Three nested shafts reach the front of a robot's forearm unsupported until the wrist is pushed on, and the outermost, 40 mm in diameter, must then lie within 0.25 mm of the axis so that the splines meet. The forearm is cast aluminium. Its front bore is 120 mm across and 46.5 mm deep, ending at a shoulder, and the wrist's spigot later fills its first 40 mm. The shafts rest on the piece with about 25 N during assembly; in service the 40 mm shaft turns at up to 3,500 rpm and must not be damaged by a touch. The maker needs 200 a year.

The load is small and a touch at speed must do no harm, so the piece is a plain acetal ring, turned and bored from a slice of rod. It needs no grease.

The spigot leaves 6.5 mm of the bore. The ring is 6 mm thick and lies against the shoulder, with 0.5 mm to spare. Its outside is 120.1 mm, which grips the 120 mm bore by 0.1 mm, so no screws are needed.

The hole is 40.4 mm. The shaft can drop 0.2 mm at most, inside the 0.25 mm allowed. Once the wrist carries the shaft, play must keep the ring from rubbing all round. The press closes the hole by about 0.08 mm, which leaves 0.32 mm of play. Acetal also grows more than the aluminium round it, which takes another 0.005 mm per degree, so the play lasts to about 65 °C above the temperature of assembly. A hole of 40.3 mm would hold the shaft closer, but the ring would grip it as it turns from about 45 °C above. The edges have 0.5 mm chamfers, which lead the ring into its bore and the shaft into the ring.

CAD program (build123d, mm):

```python
"""Tube steady. z runs back along the shafts from the wrist's centre: the forearm's bore opens at z = 342, and its shoulder lies at 388.5."""

import math
from collections import namedtuple
from build123d import *

EDGE = 0.5  # lead-in chamfer
O_LEAD_ANGLE = 20
WRIST_JOINT = 342
WRIST_PILOT = 120
WRIST_SPIGOT = 40
STEADY_T = 6
STEADY_PLAY = 0.4  # before the press, which closes the hole by about 0.08; warmth takes more
LIP_LEAD = 0.7
Turned = namedtuple("Turned", "outside inside grooves leads", defaults=((), (), ()))  # steps of (diameter, from, to); leads: the corners that enter a lip seal
POINT = 0.5 / math.tan(math.radians(59))  # a drill's point, per mm of diameter


def drilled(holes):
    """The room that a table of holes takes."""
    out = []
    for h in holes:
        r = h.d / 2
        if h.tap:
            mouth = [(h.tap / 2, 0), (h.tap / 2, -h.thread), (r, -h.thread)]
        elif h.cone:
            mouth = [(h.cone / 2, 0), (r, r - h.cone / 2)]
        else:
            mouth = [(r, 0)]
        if h.sink:
            mouth = [(h.sink / 2, 0), (h.sink / 2, -h.sink_depth), *((x, z - h.sink_depth if z == 0 else z) for x, z in mouth)]
        tool = revolved([(0, 0), *mouth, (r, -h.depth), (0, -h.depth - POINT * h.d)])
        out += [tool.solid().moved(p) for p in h.places]
    return out


def revolved(points):
    with BuildPart() as part:
        with BuildSketch(Plane.XZ):
            with BuildLine():
                Polyline(*points, close=True)
            make_face()
        revolve(axis=Axis.Z)
    return part.part


def stepped(steps, side, leads=()):
    """Radius and z along a row of steps, with a chamfer on each corner that stands out. side: 1 on a shaft, -1 in a bore."""
    points = []
    for k, (d, z0, z1) in enumerate(steps):
        for z, way, j in ((z0, 1, k - 1), (z1, -1, k + 1)):
            rise = side * (d - steps[j][0]) / 2 if 0 <= j < len(steps) else 2 * EDGE
            c = min(EDGE, rise / 2) if d and rise > 0 else 0
            c, length = (LIP_LEAD, LIP_LEAD / math.tan(math.radians(O_LEAD_ANGLE))) if c and z in leads else (c, c)
            points += [(d / 2 - side * c, z), (d / 2, z + way * length)][::way] if c else [(d / 2, z)]
    return points


def half_section(t):
    """The outline of a turned piece, for a sketch on Plane.XZ."""
    ends = [(0, t.outside[0][1]), (0, t.outside[-1][2])]
    with BuildSketch(Plane.XZ) as sketch:
        with BuildLine():
            Polyline(*stepped(t.outside, 1, t.leads), *(stepped(t.inside, -1) if t.inside else ends)[::-1], close=True)
        make_face()
        for d, z0, z1 in t.grooves:
            with Locations((d / 2, z0)):
                Rectangle(5, z1 - z0, align=Align.MIN, mode=Mode.SUBTRACT)
    return sketch.sketch


def keyway(d, z0, z1, width, depth):
    """A round-ended slot on the +x side of a shaft."""
    with BuildPart() as slot:
        with BuildSketch(Plane((d / 2 - depth, 0, (z0 + z1) / 2), (0, 0, 1), (1, 0, 0))):
            SlotOverall(z1 - z0, width)
        extrude(amount=depth + 1)
    return slot.part


NOSE_BORE = [(WRIST_PILOT, WRIST_JOINT, WRIST_JOINT + WRIST_SPIGOT + STEADY_T + 0.5)]
STEADY = Turned([(WRIST_PILOT + 0.1, NOSE_BORE[0][2] - STEADY_T, NOSE_BORE[0][2])], [(40 + STEADY_PLAY, NOSE_BORE[0][2] - STEADY_T, NOSE_BORE[0][2])])
steps = STEADY
slots = ()
holes = ()

with BuildPart() as part:
    revolve(half_section(steps), Axis.Z)
    add([keyway(*slot) for slot in slots] + drilled(holes), mode=Mode.SUBTRACT)

result = part.part
```
